- Fixes a small sheet metal box to the flat roof of a machine shroud. A hose slides through the box.
- Box: open below, 150 mm wide outside, walls 1.5 mm, painted inside and out, standing on the roof. At each fixing place both side walls have an M3 clearance hole, 5 mm above the roof and opposite each other.
- The box is taken off from outside; nobody can reach under the roof.
- Roof: 1.5 mm steel, painted.
- Load: a hose pull of about 30 N, 33 mm above the roof.
- Needed: two per machine, 400 a year.

With no access from below, the fixing has to stay on the roof and take its screws from the sides. A bar across the box does both: its two ends lie behind the two walls, and each has a thread.

The screw holes are 5 mm up, so a 10 mm square bar puts the thread in the middle of its end. It is 146 mm long, 0.5 mm short of the bare wall at each side. The bar's end and the wall each get a coat of paint of 0.06 to 0.1 mm, together 0.12 to 0.2 mm, so with a gap of only 0.1 mm the box would jam on the bar. The 0.5 mm leaves at least 0.3 mm at each side for the errors of sawing and folding, so the box drops over it, and the screws spring the thin walls in against the ends.

The M3 holes take 9 mm of screw and are drilled a little deeper. The hose's pull is small, and four screws share it. Bright square bar in S235 is sawn, drilled and tapped at both ends, then welded to the roof. The threads are masked for painting.

The model, in OpenSCAD:

```openscad
// Box bar. Lies across the roof; the cable box is screwed to its ends.

$fn = 96;
eps = 0.01;

M3 = 3;
M3_PITCH = 0.5;

T = 1.5;
BOX_HALF = 75;
BOX_BAR = 10;
BOX_GRIP = 9;
BOX_BAR_GAP = 0.5;  // from each end to the bare wall; two coats of paint take up to 0.2 of it
BOX_BAR_END = BOX_HALF - T - BOX_BAR_GAP;

// Hole from z = 0 down.
module drill(d, depth) {
    translate([0, 0, -depth])
        cylinder(d = d, h = depth + eps);
}

// Blind thread for a screw that goes in by grip: the tap runs 2 pitches further, and its drill 2 more.
module tap(d, pitch, grip) {
    drill(d, grip + 2 * pitch);
    drill(d - pitch, grip + 4 * pitch);
}

difference() {
    translate([-BOX_BAR / 2, -BOX_BAR_END, 0])
        cube([BOX_BAR, 2 * BOX_BAR_END, BOX_BAR]);
    for (side = [1, -1])
        translate([0, side * BOX_BAR_END, BOX_BAR / 2])
            rotate([-90 * side, 0, 0])
                tap(M3, M3_PITCH, BOX_GRIP);
}
```
